- Holds a pivot pin in a swaying cross axle, one boss near each end of the pin. 20 a year.
- Datum: the pin's axis, at mid height of the axle's box section.
- Pin: 70 mm nominal, fixed in the axle; it does not turn in the boss.
- The box has top and bottom plates 25 mm thick and 85 apart. Both are cut away over a width of 240 mm, centred on the pin, outside the boss's outer face.
- 25 mm webs meet the boss on both sides, flush with its outer face.
- A bearing flange, 105 mm in diameter and centred on the pin, runs 0.5 mm off that outer face.
- Worst load: about 285 kN across the pin, in an emergency stop.
- Outdoors, painted with the axle.

In a 25 mm web alone the pin would press with 163 MPa. A 50 mm thick block of S355 halves that to 285,000 / (70 x 50) = 81 MPa, which this steel carries easily.

Its length is 240 mm, the width of the cut-outs, so the thick part spans the stretch where the plates are notched and the webs start beyond it. Its height is the full 85 mm between the plates. That leaves only 7.5 mm of boss above and below the bore, so the boss must be welded to both plates, which close the ring round the pin.

It is flame cut, and bored to 70 mm in line with its partner after the axle is welded. Bored earlier, the two holes would not stay in line. The bearing flange is 105 mm across and the boss only 85 high, so the flange also runs over the welds to both plates, and a proud bead would jam it. These welds therefore lie in bevels on the plates' edges, and the whole outer face is milled flush with the webs, and the welds with it over 110 mm round the bore, in the same setting as the boring. The blank is 2 mm thicker on the outside for this. Four 9 mm holes serve for clamping and hanging the loose block; the welded axle is far too heavy to hang from them.

The model, in CadQuery:

```python
"""Axle boss."""

import cadquery as cq

GIRDER_WEB_H = 85
AXLE_PIN_D = 70
BOSS_L = 240
BOSS_T = 50
TOOLING_D = 9  # holes by which the loose block is clamped and hung; never the welded axle


def make_axle_boss():
    """Butt welded between the webs, and to the box's top and bottom plates. Z runs out along the pin from the inner face; Y is up."""
    return (
        cq.Workplane("XY")
        .rect(BOSS_L, GIRDER_WEB_H)
        .extrude(BOSS_T)
        .faces(">Z")
        .workplane(origin=(0, 0, BOSS_T))
        .hole(AXLE_PIN_D)
        .pushPoints([(x, y) for x in (-85, 85) for y in (-20, 20)])
        .hole(TOOLING_D)
    )


result = make_axle_boss()
```
